Each time a chain wrench's chain is pulled in by one link, its pawl must snap shut again. This spring does that.

- The pawl turns on a 5 mm pin. The spring sits round it, in a gap 5.8 mm wide.
- It bears on the pawl at a floor 4 mm from that pin's axis.
- Its other end bears on a fixed 6 mm pin, parallel to the first and 13.7 mm from it, centre to centre. It gets there through a slit 2 mm wide, at the middle of the gap.
- Closing moment: at least 15 N·mm with the pawl shut, and no more than 35 N·mm with it lifted 30 degrees, so that a finger can still open it.
- The pawl can lift 47 degrees at most.
- It works in oil and dirt. 20,000 are needed a year.

A torsion spring fits round the pin and needs no anchor but its two legs. It is formed from 0.7 mm spring wire and stress relieved.

Five coils of 8 mm mean diameter give 206,000 × 0.7⁴ / (64 × 8 × 5) = 19 N·mm per radian. Fitted with 60 degrees of wind-up it closes the pawl with 20 N·mm, and 30 degrees of lift raise that to 30. At the full 47 degrees it reaches 36 N·mm, or about 1,070 MPa in bending, which hard-drawn wire this thin stands.

The program draws the spring wound up on the shut pawl, its legs pointing opposite ways. It must be formed with 4.83 coils of 8.3 mm mean diameter and 120 degrees between its legs; formed as drawn, it wouldn't press on the shut pawl at all.

The coil is 4.7 mm long over the wire and so fits the gap. Its bore is 7.3 mm, so it doesn't bind on the 5 mm pin when the coil winds down. The load on the legs holds the coil against the pin, 1.15 mm off centre, and so its 8.7 mm outside clears the pawl's floor by 0.8 mm. The coil ends 2 mm off centre, so the long leg is joggled back to the middle to enter the slit. It runs 14 mm out to reach the far pin. The short leg, 4.5 mm, bears on the pawl's floor.

CAD program (CadQuery, mm):

```python
"""Pawl spring, drawn as fitted on the shut pawl, wound up by 60 degrees.

The origin is the coil's centre, 1.15 mm from the pin's axis; z runs along the pin.
"""

import cadquery as cq

WIRE_D = 0.7
COIL_R = 4
COIL_PITCH = 0.8
COILS = 5
LONG_LEG, SHORT_LEG, JOGGLE, JOGGLE_R = 14, 4.5, (2.8, 4.7), 1.8


def spring_path():
    """From the long leg, joggled into the jaw's slit, round the coil to the short leg."""
    rise = COILS * COIL_PITCH
    coil = cq.Wire.makeHelix(
        COIL_PITCH, rise, COIL_R, center=cq.Vector(0, 0, -rise / 2), lefthand=True
    ).Edges()[0]
    start, end = coil.startPoint(), coil.endPoint()
    knee = start - coil.tangentAt(0) * JOGGLE[0]
    long_leg = cq.Wire.makePolygon(
        [cq.Vector(COIL_R, LONG_LEG, 0), cq.Vector(COIL_R, JOGGLE[1], 0), knee, start]
    ).fillet(JOGGLE_R)
    short_leg = cq.Edge.makeLine(end, end + coil.tangentAt(1) * SHORT_LEG)
    return cq.Wire.assembleEdges([*long_leg.Edges(), coil, short_leg])


path = spring_path()
diameter = WIRE_D

result = (
    cq.Workplane("XZ", origin=(COIL_R, LONG_LEG, 0))
    .circle(diameter / 2)
    .sweep(path, transition="transformed")
)
```
